A quarter-turn fastener holds the battery lid of a drone shut. The stud is the piece that the finger pushes and turns. Heights are from the deck, lid shut and stud at rest.

- It slides and turns in a bush with a 5 mm bore, from 23 to 34 mm. Below 27.5 mm the bush is cut away to two lugs, between which the upper pin turns. Above the bore a pocket holds a spring, 7.6 mm outside, which pushes the stud up with about 13 N when locked.
- The bush's flange, 13 mm across, ends at 42 mm. The stud must stop on it after 2 mm of push.
- Two 2 × 10 mm spring pins cross the stud, parallel to each other: one with its axis at 26.5 mm, which stops the turn, and one at −9 mm, which locks under the deck socket.
- The socket's bore is 6 mm, and the stud must find it by itself.
- Its position must be readable at a glance.
- Outdoor use; 120 a year.

Push, turn and a look are all that the user gives this part, so its top does three jobs. A 14 mm disc starts at 44 mm, 2 mm over the bush's flange, and so ends the push. On it stands a wing, 3 mm thick and 6 mm high, for finger and thumb. The wing runs parallel to the pins and therefore shows whether the catch is locked.

The shank is 4.94 mm, which leaves 0.06 mm in the bore. It runs 5 mm past the locking pin and tapers over its last 2.5 mm to a 1.6 mm tip, so it enters the 6 mm socket even when the lid sits a little off.

I turn it from stainless 303, which cuts freely and needs no plating outdoors. The knob is then milled to its wing, and both 2 mm pin holes are drilled in one jig, which keeps them parallel.

The model, in CadQuery:

```python
"""Catch stud. Quarter-turn stud, the deck at z = 0. Its point finds the socket; its wing lies along the hinge line when open, and across it when locked."""

import cadquery as cq

CATCH_SEAT_Z = 40
CATCH_DEPTH = 9
CAM_DRAW = 1
BUSH_LEN = 17
BUSH_FLANGE = (13, 2)
BUSH_LUG = 4.5
STUD_D = 5
STUD_KNOB = (14, 8)
STUD_WING = (3, 6)
STUD_PIN = (2, 10)
STUD_STROKE = 2


def turned(profile):
    """A solid of revolution about z from (radius, z) points."""
    return cq.Workplane("XZ").polyline(profile).close().revolve(360, (0, 0, 0), (0, 1, 0))


def both_sides(x, y):
    return [(x, y), (-x, y)]


STUD_TOP = CATCH_SEAT_Z + BUSH_FLANGE[1] + STUD_STROKE
STUD_PIN_R = STUD_PIN[0] / 2 + 0.02  # a spring pin, as it presses on its hole
STUD_PIN_Z = (CAM_DRAW - CATCH_DEPTH - STUD_PIN_R, CATCH_SEAT_Z - BUSH_LEN + BUSH_LUG - STUD_PIN_R)  # the locking pin and the stop pin


def catch_stud_blank():
    r, knob, tip, top = STUD_D / 2 - 0.03, STUD_KNOB[0] / 2, STUD_PIN_Z[0] - 5, STUD_TOP + STUD_KNOB[1]
    return turned([(0, tip), (0.8, tip), (r, tip + 2.5), (r, STUD_TOP), (knob, STUD_TOP), (knob, top - 1), (knob - 1, top), (0, top)])


wing_sides = (
    cq.Workplane("XY", origin=(0, 0, STUD_TOP + STUD_KNOB[1]))
    .pushPoints(both_sides((STUD_WING[0] + STUD_KNOB[0]) / 2, 0))
    .rect(STUD_KNOB[0], STUD_KNOB[0])
    .extrude(-STUD_WING[1])
)
pin_holes = (
    cq.Workplane("XZ")
    .pushPoints([(0, z) for z in STUD_PIN_Z])
    .circle(STUD_PIN[0] / 2)
    .extrude(STUD_D, both=True)
)

result = catch_stud_blank().cut(wing_sides).cut(pin_holes)
```
